The table axis of a bench gantry robot is an open channel with rails and magnets inside. This part keeps dropped screws and wire ends out of it. Heights are above the bench, widths from the centreline.

- End caps: inner faces 928 mm apart. Each has a shelf 14 mm long and 50 mm wide at height 75.5, with two M4 threads 18 mm either side of centre, 8 mm from the cap's face.
- A carriage runs below along nearly the whole length, its top at height 64. Its upright arms start 51.5 mm from the centreline and carry a work plate whose underside is at height 83.
- The channel's side walls have their inner faces 55 mm from the centreline and their tops at height 52.
- Nothing may touch the moving carriage or plate, even with 10 N resting at mid-length.
- Dry indoor air.
- 200 a year.

The part spans over 900 mm between two shelves, with a carriage close below, so sag decides the section. One constant section at 200 a year suits an extrusion in 6063-T6, sawn to 927.6 mm to leave 0.2 mm at each cap.

The wall is 2.5 mm. Two ribs, 5 mm wide, reach down to height 66, just outside the shelves. With them and the rims on its edges the section has about 4,600 mm⁴: it sags 0.3 mm under its own weight and 0.5 mm more under 10 N at mid-length, out of 2 mm free above the carriage.

The top is flat to 31 mm from the centre, where debris has to be wiped off; beyond that it slopes down. The edges end at 50.7 mm, 0.8 mm inside the carriage's arms but 4.3 mm short of the channel's walls, so from a plain edge debris would slide into the channel beside the rails. Each edge therefore has a rim 2.5 mm thick, its outer face at 50.7 mm and its top at height 78, which holds debris until it is sucked off. The 4.3 mm slots have to stay open for the arms: what drops straight into them still gets in, and must be picked out before the axis runs. The top lies at 78, so button heads 2.2 mm high still pass 2.8 mm under the work plate. Four 4.5 mm holes match the shelves' threads.

The model, in FreeCAD:

```python
"""X cover."""

import math

import FreeCAD as App
import Part
from FreeCAD import Vector

CLEARANCE = {2.5: 3.1, 3: 3.4, 4: 4.5, 5: 5.5}


def row(pitch, count):
    return [(k - (count - 1) / 2) * pitch for k in range(count)]


def grid(xs, ys):
    return [(x, y) for y in ys for x in xs]


def both_sides(half):
    """A symmetric outline from its right half; a corner is (x, y, radius)."""
    return [*half, *[(-x, *rest) for x, *rest in reversed(half)]]


DIE_R = 0.5  # corners of the extrusions
COVER_SCREW, RIB_W = 4, 5


def rib(inner, tip, root, outer_root):
    """A stiffener under a cover"""
    return [(inner, root, DIE_R), (inner, tip, DIE_R), (inner + RIB_W, tip, DIE_R), (inner + RIB_W, outer_root, 1)]


X_LENGTH = 928
X_TOP, X_COVER_T, X_COVER_EDGE = 78, 2.5, 66
X_COVER_RIM = [(50.7, X_TOP, DIE_R), (48.2, X_TOP, DIE_R), (48.2, 70.8, 1)]  # holds what slides down the slope
X_COVER_SECTION = both_sides([*rib(26, X_COVER_EDGE, X_TOP - X_COVER_T, 75.3), (47, 68.6, 1), (48, X_COVER_EDGE, DIE_R), (50.7, X_COVER_EDGE, DIE_R),
                              *X_COVER_RIM, (31, X_TOP, 1)])
X_COVER_INSET, X_COVER_PITCH = 8, 36
X_COVER_HOLES = grid(row(X_LENGTH - 2 * X_COVER_INSET, 2), row(X_COVER_PITCH, 2))


def shape(corners, x):
    """A face across the X axis at x, from corners (y, z, radius)."""
    points = [Vector(x, y, z) for y, z, r in corners]
    arcs = []
    for i, (y, z, r) in enumerate(corners):
        p = points[i]
        back = (points[i - 1] - p).normalize()
        ahead = (points[(i + 1) % len(points)] - p).normalize()
        middle = (back + ahead).normalize()
        half = back.getAngle(ahead) / 2
        setback = r / math.tan(half)
        arcs.append((p + back * setback, p + middle * (r / math.sin(half) - r), p + ahead * setback))
    edges = []
    for i, arc in enumerate(arcs):
        edges.append(Part.LineSegment(arcs[i - 1][2], arc[0]).toShape())
        edges.append(Part.Arc(*arc).toShape())
    return Part.Face(Part.Wire(edges))


def length_of(section, x0, x1):
    return shape(section, x0).extrude(Vector(x1 - x0, 0, 0))


cover = length_of(X_COVER_SECTION, 0.2 - X_LENGTH / 2, X_LENGTH / 2 - 0.2)
for x, y in X_COVER_HOLES:
    cover = cover.cut(Part.makeCylinder(CLEARANCE[COVER_SCREW] / 2, X_COVER_T + 2, Vector(x, y, X_TOP - X_COVER_T - 1)))

result = cover
Part.show(result)
```
